The robot watches for stairs with small distance sensors under the edge of its base plate, and I need the bracket that aims one. Origin: centre of the cable hole in the plate's underside, with z up and x outward. The floor is at z = −156. The hole passes 8 mm, and M3 threads sit at (0, ±10.5).

The sensor measures 10 × 12 × 5 mm and is glued on by its back, from which a thin lead with a small plug runs up through the plate. It must look outward, 30° below level, and read between 280 and 290 mm on flat floor. A bumper hangs outside it: lower edge at z = −21, inner face at least 41 mm away while nothing pushes it in. The beam then has to pass underneath.

There's vibration but no real load. 480 a year.

The reading fixes the height. With the seat's middle at z = −10.5 and the sensor 5 mm thick, its face is 143 mm above the floor, and 143 / sin 30° = 286 mm. Where the beam reaches the bumper's inner face, its middle is already 11 mm below the lower edge.

The bracket is a 16 × 28 × 3 mm flange with a wedge under it. The wedge is 14 mm wide, so the 12 mm sensor sits fully on the slope, and it ends at z = −16.

The lead needs a way through a bend. An 8 mm bore from the top meets a 7 mm one from the seat inside the wedge. Printing in PA12 powder makes seat, flange and crossing bores in one go, with the angle built in and nothing to adjust.

CAD program (CadQuery, mm):

```python
"""Cliff mount. It hangs under the chassis and looks to +x; the lead runs up through it."""

import math
import cadquery as cq

CLIFF_TILT = 30
CLIFF, CLIFF_SEAT, MOUNT, MOUNT_SCREW = (10, 12, 5), (3.5, -10.5), (16, 28, 3), 10.5  # sensor, the middle of its seat, and its mount's flange
GROMMETS = ((11, 8), (18, 15))  # rubber bushes, hole and bore: the first lines the plate's cable hole and passes the lead's plug; the second isn't used here
CLEAR = {3: 3.4, 4: 4.5, 5: 5.5, 6: 6.6}
sin, cos, tan = (lambda a, f=f: f(math.radians(a)) for f in (math.sin, math.cos, math.tan))


def facing(x, y, z, out=(0, 0, 1), along=None):
    """A place whose z points out: a screw's head lies that way."""
    return cq.Plane(origin=(x, y, z), xDir=along, normal=out)


CLIFF_FACE = facing(CLIFF_SEAT[0], 0, CLIFF_SEAT[1], (cos(CLIFF_TILT), 0, -sin(CLIFF_TILT)), (sin(CLIFF_TILT), 0, cos(CLIFF_TILT)))

on_seat = lambda z: (CLIFF_SEAT[0] + (z - CLIFF_SEAT[1]) * tan(CLIFF_TILT), z)
low = CLIFF_SEAT[1] - CLIFF[0] / 2 - 0.5

flange = (
    cq.Workplane("XY")
    .rect(*MOUNT[:2])
    .extrude(-MOUNT[2])
    .edges("|Z")
    .fillet(4)
    .pushPoints([(0, -MOUNT_SCREW), (0, MOUNT_SCREW)])
    .hole(CLEAR[3])
)
block = (
    cq.Workplane("XZ")
    .polyline([(-MOUNT[0] / 2, -MOUNT[2]), (-MOUNT[0] / 2 + 2, low), on_seat(low), on_seat(-MOUNT[2])])
    .close()
    .extrude(CLIFF[1] / 2 + 1, both=True)
)
mount = (
    flange.union(block)
    .cut(cq.Workplane("XY").circle(GROMMETS[0][1] / 2).extrude(-8))
    .cut(cq.Workplane(CLIFF_FACE).circle(3.5).extrude(-6))
)

result = mount
```
